- Closes the rear of a sewer crawler's hull and carries what faces backwards. 200 a year.
- Datum: joint face x = 0, positive rearwards; y across; z from the axle line.
- Hull: 156 mm wide, z -52 to 60, M4 threads at y ±22 and ±61, z -45 and 45.5.
- Lamps 32 x 16 at (±42, 20) and camera 20 x 16 at (0, 22), each behind 3 mm glass of its own diameter, set in sealing epoxy. A 2 mm plate backs them, with M3 screws at y ±18, z 13 and 30.
- Tether socket at (0, -18): its 35 mm square flange seats at x = 16, with a 24 mm spigot and M3 screws on a 27 mm square. The plug's 54 mm shell begins at x = 52.
- On top: a locating coil at x = 18 with a lead to the inside at y = 11, potted in its hole. Its cover's M3 screws are at x = 8, y 0 and ±44.
- Two tow links with 10 mm mouths at x = 24, z -22, y ±74: 500 N together.
- 5 m of water outside, 0.6 bar of gas inside.

Six different things must seal or pull on one part, so I mill it from aluminium plate, on both faces and then from the top and sides.

A recess 14 mm deep brings the socket to its place. It leaves an 8 mm wall on each side, which the links' mouths can pass, and the tow eyes are 7 mm holes in these. At 250 N each, the 2.5 mm behind a hole sees about 7 MPa in shear. Taken as a 7 mm bridge with free ends, it bends at about 60 MPa; 6061-T6 yields at about 275.

Each glass goes in from inside against a 1.5 mm lip. Its seat is 0.5 mm deeper than glass and lamp together, so the backing plate can't squeeze the glass.

The inner room is 9 mm deep, but a pad behind the socket stands 2.5 mm proud. Without it the M3 holes would break through into the dry side. The O-ring groove runs round the room and inside the hull screws. Upper and lower screws are sunk to the same 12 mm grip, so one length serves all eight.

The part in CadQuery (millimetres):

```python
"""Tail. Here x runs forwards from the crawler's middle axle: the joint face is at x = -216, and the brief's x is -216 minus this one. y and z are the brief's."""

import math
import cadquery as cq

PITCH = {2: 0.4, 2.5: 0.45, 3: 0.5, 4: 0.7, 5: 0.8, 6: 1.0, 8: 1.25}  # ISO metric coarse
CLEAR = {2: 2.4, 2.5: 2.9, 3: 3.4, 4: 4.5, 5: 5.5, 6: 6.6, 8: 9}  # ISO 273 medium
CAP_HEAD = {2: 3.8, 2.5: 4.5, 3: 5.5, 4: 7, 5: 8.5, 6: 10, 8: 13}  # ISO 4762
GROOVE = {1: (1.4, 0.75), 1.5: (2, 1.15), 2: (2.6, 1.55)}  # O-ring cord: groove width, depth
TAIL_X = -246
HULL_REAR = -216
HULL_Y, BODY_Y, HULL_Z, DECK_Z = 70, 78, 52, 60
SHOULDER_Y, KEEL = 61, 5  # where the 45 degree shoulders start on the deck; the lower chamfer
TAIL_SCREWS = [(y, z) for y in (-61, -22, 22, 61) for z in (-45, 45.5)]
TETHER_Z, SOCKET_X, SOCKET_SPIGOT = -18, -232, 24
SOCKET_PAD = (19, -222.5)
SOCKET_SEAL = 27
SOCKET_SCREWS = [(y, z) for y in (-13.5, 13.5) for z in (-13.5, 13.5)]  # MIL-DTL-5015 shell 18
TAIL_ROOM, TAIL_FLOOR = (59, -36, 37), -225
TAIL_LAMPS, TAIL_CAMERA = [(-42, 20), (42, 20)], (0, 22)
RETAINER_SCREWS = [(y, z) for y in (-18, 18) for z in (13, 30)]
TOW_EYE = (-240, -22)
SONDE_SCREWS = [(-224, y) for y in (-44, 0, 44)]
SONDE_WIRE = (-234, 11)
LAMP_D = 32
LAMP_L = 16
GLASS_T = 3
REAR_CAMERA_D = 20
LAMP_ROOM = 0.5  # behind the glasses of lamps and camera, so that no screw clamps them


def panel(u0, u1, v0, v1, start, end, radius=0):
    """A block between two places along x, its long edges rounded."""
    block = (
        cq.Workplane("YZ", origin=(start, 0, 0))
        .center((u0 + u1) / 2, (v0 + v1) / 2)
        .rect(u1 - u0, v1 - v0)
        .extrude(end - start)
    )
    return block.edges("|X").fillet(radius) if radius else block


def drill(plane, offset, points, d, depth):
    """Bores from a plane; a negative depth runs against its normal."""
    return cq.Workplane(plane).workplane(offset=offset).pushPoints(points).circle(d / 2).extrude(depth)


def mouth(body, x, points, d, size):
    """A 45 degree lead-in at a bore of diameter d."""
    for y, z in points:
        body = body.cut(
            cq.Workplane(obj=cq.Solid.makeCone(d / 2 + size, d / 2, size, cq.Vector(x, y, z), cq.Vector(1, 0, 0)))
        )
    return body


def tap(plane, offset, points, d, depth):
    way = math.copysign(1, depth)
    return drill(plane, offset, points, d, depth).union(
        drill(plane, offset, points, d - PITCH[d], depth + way * 2 * PITCH[d])
    )


def counterbore(x, points, d, depth, sunk):
    head = math.ceil(2 * CAP_HEAD[d] + 0.5) / 2
    return drill("YZ", x, points, CLEAR[d], depth).union(drill("YZ", x, points, head, sunk))


def body_section():
    half = [
        (BODY_Y - KEEL, -HULL_Z),
        (BODY_Y, KEEL - HULL_Z),
        (BODY_Y, DECK_Z + SHOULDER_Y - BODY_Y),
        (SHOULDER_Y, DECK_Z),
    ]
    return [*half, *((-u, v) for u, v in half[::-1])]


def tail_seal(grow):
    """The seal's outline, grown by an amount, as deep as its groove."""
    edge = 3 + grow
    return panel(
        -TAIL_ROOM[0] - edge, TAIL_ROOM[0] + edge, TAIL_ROOM[1] - edge, TAIL_ROOM[2] + edge,
        HULL_REAR - GROOVE[2][1], HULL_REAR, 9 + grow,
    )


def make_tail():
    lip = TAIL_FLOOR - LAMP_L - LAMP_ROOM - GLASS_T
    tail = (
        cq.Workplane("YZ", origin=(TAIL_X, 0, 0))
        .polyline(body_section())
        .close()
        .extrude(HULL_REAR - TAIL_X)
        .faces("<X")
        .edges()
        .chamfer(1.5)
    )
    recess = (
        panel(-HULL_Y, HULL_Y, -80, 0, TAIL_X, SOCKET_X)
        .union(drill("YZ", TAIL_X, [(0, TETHER_Z)], 46, SOCKET_X - TAIL_X))
        .edges("|X")
        .fillet(5.5)
    )
    tail = tail.cut(recess)

    pad, pad_x = SOCKET_PAD
    tail = tail.cut(panel(-TAIL_ROOM[0], *TAIL_ROOM, pad_x, HULL_REAR, 6))
    floor = (
        panel(-TAIL_ROOM[0], *TAIL_ROOM, TAIL_FLOOR, pad_x, 6)
        .cut(panel(-pad, pad, -HULL_Z, TETHER_Z + pad, TAIL_FLOOR, pad_x))
        .edges("|X")
        .filter(lambda e: abs(e.Center().y) < pad + 1)
        .fillet(5.5)
    )
    tail = tail.cut(floor)  # the pad keeps the socket's screw holes blind
    width = GROOVE[2][0]
    tail = tail.cut(tail_seal(width / 2).cut(tail_seal(-width / 2)))

    for points, d in ((TAIL_LAMPS, LAMP_D), ([TAIL_CAMERA], REAR_CAMERA_D)):
        tail = tail.cut(drill("YZ", TAIL_FLOOR, points, d + 0.1, lip - TAIL_FLOOR))
        tail = tail.cut(drill("YZ", TAIL_FLOOR, points, d - 4, TAIL_X - TAIL_FLOOR))
        tail = mouth(tail, TAIL_X, points, d - 4, 1)

    socket = [(0, TETHER_Z)]
    tail = tail.cut(drill("YZ", SOCKET_X, socket, SOCKET_SPIGOT + 0.2, pad_x - SOCKET_X))
    tail = mouth(tail, SOCKET_X, socket, SOCKET_SPIGOT + 0.2, 0.5)
    width, depth = GROOVE[1.5]
    tail = tail.cut(
        cq.Workplane("YZ", origin=(SOCKET_X, 0, TETHER_Z))
        .circle((SOCKET_SEAL + 1.5 + width) / 2)
        .circle((SOCKET_SEAL + 1.5 - width) / 2)
        .extrude(depth)
    )
    tail = tail.cut(tap("YZ", SOCKET_X, [(y, TETHER_Z + z) for y, z in SOCKET_SCREWS], 3, 6.2))
    tail = tail.cut(tap("YZ", TAIL_FLOOR, RETAINER_SCREWS, 3, -7))
    tail = tail.cut(counterbore(TAIL_X, [p for p in TAIL_SCREWS if p[1] > 0], 4, HULL_REAR - TAIL_X, 18))
    tail = tail.cut(counterbore(SOCKET_X, [p for p in TAIL_SCREWS if p[1] < 0], 4, HULL_REAR - SOCKET_X, 4))
    tail = tail.cut(tap("XY", DECK_Z, SONDE_SCREWS, 3, -7))
    tail = tail.cut(drill("XY", DECK_Z, [SONDE_WIRE], 3.2, -25))
    tail = tail.cut(drill("YZ", TAIL_FLOOR, [(SONDE_WIRE[1], TAIL_ROOM[2] - 2.5)], 3.2, -10))
    for s in (1, -1):
        tail = tail.cut(drill("XZ", -s * BODY_Y, [TOW_EYE], 7, s * (BODY_Y - HULL_Y)))
    return tail


result = make_tail()
```
